A laser beam is shaped by a cylinder lens inside a square housing. The lens must be shifted along the beam to set the spot's width, turned a little to square it, and then locked. This part holds the lens.

- Housing: a 12.5 bore, 44 deep, with a slot 3.4 wide along one side that is open to the bore. An M3 button screw reaches in through the slot, and can stand up to 38 from the bore's inner end.
- Lens: 8 in diameter and 2.5 thick, to face the bore's inner end, with its cylinder axis square to the screw.
- Beam: up to 3 wide, and up to 0.75 off the axis.
- Travel along the bore: at least 25.
- The lens may lean by no more than 0.5°.
- 60 a year.

The part is a short piston, turned from 6061 and anodised, since paint would spoil the sliding fit.

At 12.4 in diameter it has 0.1 of play in the bore. Over a length of 14 that lets it lean by 0.4°. The same length leaves 30 of the 44 mm bore free, and the slot lets the screw travel 29 of that.

The lens sits in an 8.1 recess, 2.5 deep, at the inner end, where it is glued flush. Behind it the bore narrows to 5.1. That makes the shoulder for the lens and still passes the beam, which needs 4.5 when it is off centre.

An M3 thread goes through the side 9 from the lens end, behind the recess, so the screw can't touch the glass. Tightened through the slot, it pulls the cell against the housing. Its play in the slot leaves a little rotation for squaring the lens: 0.2 each way at the housing's face, 9 from the axis, or 1.3°. So the lens must be glued in with its cylinder axis square to the threaded hole within 1°.

CAD program (build123d, mm):

```python
"""Lens cell."""

from itertools import product as combinations
from types import SimpleNamespace as Sizes
from build123d import *

PITCH = {2: 0.4, 3: 0.5, 4: 0.7, 5: 0.8, 6: 1, 10: 1.5}
RUN_ON = {"through": 0, "flat": 1.6, "blind": 3}  # pitches of core hole under a thread
LEAD_IN = 0.4
UPRIGHT = Sizes(t=10, width=18, foot=46, axis=128, bevel=5, bevel_end=102, screws=(5, 38), dowel=17, sink=4.5,
                head=18, shoulder=17, nose=40, nose_width=12, under=8, blend=6, beam=5.1, lens=(8.1, 2.5), stem_depth=13, stem_lock=3.5, clip_screw=35, plate_screw=6.8)
HOUSING = Sizes(length=61, corner=2, bore=12.5, bore_depth=44, slot=(3.4, 8, 55), slot_end=7, cap_t=4, cell=(12.4, 14), cell_bore=5.1, cell_at=9)
BACK = (0, 1, 0)
CUT = Mode.SUBTRACT
STANDING = (Align.CENTER, Align.CENTER, Align.MIN)


def on(out, x, y, z):
    """Places on a face that looks along out; a coordinate may be a tuple, for a pattern."""
    spread = [v if isinstance(v, (tuple, list)) else (v,) for v in (x, y, z)]
    return [Location(Plane(origin=point, z_dir=out)) for point in combinations(*spread)]


def rod(places, d, span, mode=Mode.ADD):
    with Locations([place * Pos(0, 0, min(span)) for place in places]):
        Cylinder(d / 2, abs(span[1] - span[0]), align=STANDING, mode=mode)


def turned(outside, inside=None):
    """A body about z from its outside and its bore, each a list of (diameter, z) with z rising."""
    inside = inside or [(0, outside[0][1]), (0, outside[-1][1])]
    with BuildSketch(Plane.XZ) as section:
        Polygon(*[(d / 2, z) for d, z in outside + inside[::-1]], align=None)
    revolve(section.sketch, Axis.Z)


def barrel(d, z0, z1, edge=LEAD_IN):
    """A length of a turned outline, chamfered at both ends; a negative edge opens a bore's mouths."""
    return [(d - 2 * edge, z0), (d, z0 + abs(edge)), (d, z1 - abs(edge)), (d - 2 * edge, z1)]


def tap(places, d, depth, end="blind", pitch=None):
    """Tapped holes, with the core hole that runs on under the thread."""
    pitch = pitch or PITCH[d]
    rod(places, d, (-depth, 0), CUT)
    if RUN_ON[end]:
        rod(places, round((d - pitch) * 20) / 20, (-depth - RUN_ON[end] * pitch, 0), CUT)


d, length = HOUSING.cell
with BuildPart() as cell:
    turned(barrel(d, 0, length), [(UPRIGHT.lens[0], 0), (UPRIGHT.lens[0], UPRIGHT.lens[1]), (HOUSING.cell_bore, UPRIGHT.lens[1]), (HOUSING.cell_bore, length)])
    tap(on(BACK, 0, d / 2, HOUSING.cell_at), 3, (d - HOUSING.cell_bore) / 2 + 0.6, "through")

result = cell.part
```
